Short connecting pipe between a food valve's outlet and an upright filling nozzle. All lengths run from the clamp face.

- Clamp end: 50.5 mm flange to ISO 2852, gasket bead on a 43.5 mm circle, gasket bore 22.6 mm. The clamp's jaws reach in to a radius of 21 mm and 7.2 mm behind the face.
- Nozzle end: an upright stainless tube, 28 mm outside, with its axis at 60.4 mm and a 16 mm side hole facing the pipe. The joint is permanent.
- The pipe alone carries the nozzle, about 1 kg.
- Honey and sauces at up to 0.3 MPa. No pockets where product can stay.
- Taken off and washed every day, at up to 80 °C.

We need 500 a year.

Flange and pipe are one piece, turned from 304 bar, so the only weld is the one to the nozzle.

The flange follows the standard: a 2.85 mm rim, a back sloped at 20° and a groove for the gasket's bead. Behind it the pipe drops to 20 mm outside, well inside the clamp's jaws.

The bore is 16 mm, flush with the nozzle's side hole. An 18 mm bore would leave a 1 mm ledge all round the hole, a pocket where product can stay. The 20 mm outside leaves a 2 mm wall to weld. At 0.3 MPa the hoop stress is 0.3 x 8 / 2 = 1.2 MPa, and the nozzle's weight adds only about 0.6 Nm, so welding and handling set the wall. At the mouth the bore opens to 22 mm over 6 mm of length, close to the gasket's 22.6 mm, so there is no deep step at the joint.

The far end is coped to a 28 mm cylinder. It sits on the nozzle tube all round and can be welded right through, then ground smooth inside.

CAD program (OpenSCAD, mm):

```openscad
// Branch. The clamp face lies on z = 0 and the pipe runs along +z, so the upright nozzle lies along x here.

$fn = 96;

SMALL_FLANGE = 50.5;
FLANGE_RIM = 2.85;
FLANGE_SLOPE = tan(20);
BEAD_CIRCLE = 43.5;
BEAD_R = 1.5;
GASKET_GAP = 1.6;
PORT_D = 20;
OUTLET_END = 900;
NOZZLE_X = 962;
NOZZLE_D = 28;
BRANCH_D = 20;
BRANCH_BORE = 16;  // flush with the nozzle's side hole
BRANCH_X = OUTLET_END + GASKET_GAP;

length = NOZZLE_X - BRANCH_X - 8;
mouth = PORT_D + 2;
taper = 6;
slope_end = SMALL_FLANGE / 2 - 9.5;
back = FLANGE_RIM + (SMALL_FLANGE / 2 - slope_end) * FLANGE_SLOPE;

// profile of (radius, z), revolved about z
module ferrule() {
    rotate_extrude()
        difference() {
            polygon([
                [SMALL_FLANGE / 2, 0],
                [SMALL_FLANGE / 2, FLANGE_RIM],
                [slope_end, back],
                [BRANCH_D / 2, back],
                [BRANCH_D / 2, length],
                [BRANCH_BORE / 2, length],
                [BRANCH_BORE / 2, taper],
                [mouth / 2, 0]
            ]);
            translate([BEAD_CIRCLE / 2, 0])
                circle(r = BEAD_R);  // takes the gasket's bead
        }
}

module nozzle_body() {
    translate([0, 0, NOZZLE_X - BRANCH_X])
        rotate([0, 90, 0])
            cylinder(h = 2 * BRANCH_D, d = NOZZLE_D, center = true);
}

module branch() {
    difference() {
        ferrule();
        nozzle_body();  // coped to the nozzle body
    }
}

branch();
```
